The foot of a lift's lead screw turns in two 698 ball bearings, 8 × 19 × 6 mm. This ring keeps their inner rings apart.
- Journal: 8 mm, ground.
- Inner rings: 11.5 mm outside. Just beyond them begin the bearings' fixed shields.
- The outer rings are kept apart by a ring of 16.5 mm bore, 3.50 ± 0.02 mm long.
- A lock nut on the journal draws the inner rings together against this part. With both spacers equally long, the pair would have 0.06 mm of end play. After tightening, neither play nor squeeze may exceed 0.05 mm.
- In use the lift's weight presses the screw down with 85 N.
- It must not rust in cleanroom air.
- One per lift, 300 lifts a year.

Length is what matters in this ring. It is 3.44 mm, 0.06 less than the outer spacer, so the lock nut can take up the bearings' end play before the inner rings are clamped. With ±0.02 mm on each spacer, the difference lies between 0.02 and 0.10 mm. That leaves at most 0.04 mm of play or 0.04 mm of squeeze, and the lift's weight takes up any play. At equal lengths, all 0.06 mm would remain.

The outside is 11 mm. It bears on the inner rings and stays 0.25 mm inside their edge, away from the fixed shields. The bore is 8.1 mm, so that it slips over the journal and the ring can settle flat between the bearings.

I turn it from stainless 303 and face it to length in a second chucking. The steel needs no plating, which would add to the length.

CAD program (build123d, mm):

```python
"""Bearing spacer."""

from build123d import *

ON = (Align.CENTER, Align.CENTER, Align.MIN)
BEARING_BORE = 8
SPACER_D = 11
SPACER_L = 3.5
BEARING_PLAY = 0.06  # the pair's end play as fitted; the inner spacer is shorter by so much, and the lock nut takes it up


def turned(diameter, start, end, mode=Mode.ADD):
    """A step of a turned piece, along z."""
    with Locations((0, 0, start)):
        Cylinder(diameter / 2, end - start, align=ON, mode=mode)


bore = BEARING_BORE + 0.1
diameter = SPACER_D
length = SPACER_L - BEARING_PLAY

with BuildPart() as ring:
    turned(diameter, 0, length)
    turned(bore, 0, length, Mode.SUBTRACT)

result = ring.part
```
